Locking a table's tilting top, both flat and upright, is the job of this piece, which sits on a 10 mm square bar under the top and turns with it. From the bar's axis, with the top flat, a fixed 8 mm hardened pin lies 32 mm straight below and pushes down, away from the bar, with up to 2,000 N; with the top upright, a second such pin lies 50 mm toward the hinge and 46 mm below, seen in the top's own frame, and pushes toward the bar with up to 900 N. A coil spring of 11.2 mm inner diameter presses down 30 mm from the axis on the side away from the hinge, a flat steel web 17 mm above must limit the turn to 18 degrees for release, pin positions vary by 0.3 mm yet nothing may rattle, and 4,000 are needed a year.

The play has to vanish by itself, and load must not open the lock. Both holding faces are therefore cams that rise at 6 degrees, too flat for dry steel to slide back on. The spring can turn the hook 8 degrees further in, which takes up 32 x tan 6° x 0.14 rad = 0.47 mm.

One flat outline holds everything: a hook under the first pin, a long tail as a prop behind the second, a tang that enters the spring, and two heels that meet the web at 18 degrees open and 8 degrees closed. It is laser cut from 5 mm 16MnCr5 and case-hardened against wear, then zinc plated. Within four hours of plating it must be baked at about 200 °C for at least eight hours, because hydrogen from the bath can make the hard case crack under load. A stamping tool wouldn't pay.

The hook's shank is 11 mm wide. With the pin 15 mm off its middle, 2,000 N gives about 340 MPa, which the core stands. The square hole is 10.2 mm.

The part in CadQuery (millimetres):

```python
"""Latch."""

from math import cos, radians, sin, tan
import cadquery as cq

HEIGHT = 740
TOP_T = 28
UNDER = HEIGHT - TOP_T
TILT, RELEASE = 90, 18  # hooks and props clear at 13; the rest is for play and twist
HINGE = cq.Vector(52, 0, 676)
BAR = cq.Vector(-18, 0, 692)
FLAT_CATCH, UPRIGHT_CATCH = cq.Vector(BAR.x, 0, 660), cq.Vector(22, 0, 696)
CATCH_D = 8
BAR_W = 10
BAR_PLAY = 0.2
LATCH_T, LATCH_HUB, HOOK_LAP, PROP_LAP, SPRING_ARM, SPRING_SEAT = 5, 13, 8, 6, 30, 7  # laps in degrees
WEDGE, TAKE_UP = 6, 8  # hook and prop are self-locking cams; the spring turns them on by up to TAKE_UP degrees, until no play is left
SHEET_T = 3
WEB_Z = UNDER - SHEET_T


def xz(point):
    return point.x, point.z


def turned(point, angle):
    """A point turned about the Y axis, in degrees."""
    c, s = cos(radians(angle)), sin(radians(angle))
    return cq.Vector(c * point.x + s * point.z, point.y, c * point.z - s * point.x)


def rounded(corners, thickness):
    """A flat plate from corners and their radii; a third entry is a point on an arc to the next corner."""
    outline = cq.Workplane("XY", origin=(0, 0, -thickness / 2)).moveTo(*corners[0][0])
    for (_, _, *through), (to, *_) in zip(corners, corners[1:] + corners[:1]):
        outline = outline.threePointArc(*through, to) if through else outline.lineTo(*to)
    plate = outline.close().extrude(thickness)
    for at, radius, *_ in corners:
        if radius:
            plate = plate.edges("|Z").edges(cq.selectors.NearestToPointSelector((*at, 0))).fillet(radius)
    return plate


def cam(pin, side, lap, depth):
    """Tip, foot, middle and end of a face that touches a pin from beyond (side 1) or within (-1): a land that no load can work off, then an arc that rises by the wedge angle."""
    centre = turned(pin, -90 * side) * tan(radians(WEDGE))
    ray = pin - centre
    reach = ray.normalized() * (ray.Length + side * CATCH_D / 2)
    arc = [centre + turned(reach, turn) for turn in (-lap / 2, 0, depth)]
    return [xz(point) for point in (turned(arc[0], -lap / 2), *arc)]


def heel(xs, turn):
    """A flat that meets the bracket's web when the latch has turned so far."""
    return [(xz(turned(cq.Vector(x, 0, WEB_Z - BAR.z), -turn)), 2) for x in xs]


def latch_outline():
    """Hook, prop, two heels and spring tang, about the release bar."""
    upright = HINGE + turned(UPRIGHT_CATCH - HINGE, -TILT)  # where the prop meets its pin
    nose, land, seat, throat = cam(FLAT_CATCH - BAR, 1, HOOK_LAP, TAKE_UP + 7)
    front, foot, face, back = cam(upright - BAR, -1, PROP_LAP, TAKE_UP + 1)
    tang, arm = -SPRING_ARM, -SPRING_SEAT
    hook = [((-20, arm - 8), 3), ((-21, seat[1]), 8), ((-9, seat[1] - 14), 2), ((nose[0], seat[1] - 2.5), 1),
            (nose, 0.5), (land, 0, seat), (throat, 3), ((throat[0], -LATCH_HUB - 2), 5)]
    prop = [((14, -20), 15), (back, 1, face), (foot, 0), (front, 1), ((20, -2), 5)]
    heels = [*heel((20, 13), -TAKE_UP), ((8, LATCH_HUB), 5), *heel((-8, -14), RELEASE), ((-19, arm), 3)]
    spring = [((tang + 4.5, arm), 0), ((tang + 4, arm + 6), 2), ((tang - 4, arm + 6), 2), ((tang - 4.5, arm), 0),
              ((tang - 7.5, arm), 1), ((tang - 6, arm - 7), 3)]
    return hook + prop + heels + spring


latch = rounded(latch_outline(), LATCH_T).cut(
    cq.Workplane("XY").box(BAR_W + BAR_PLAY, BAR_W + BAR_PLAY, LATCH_T)
)

result = latch
```
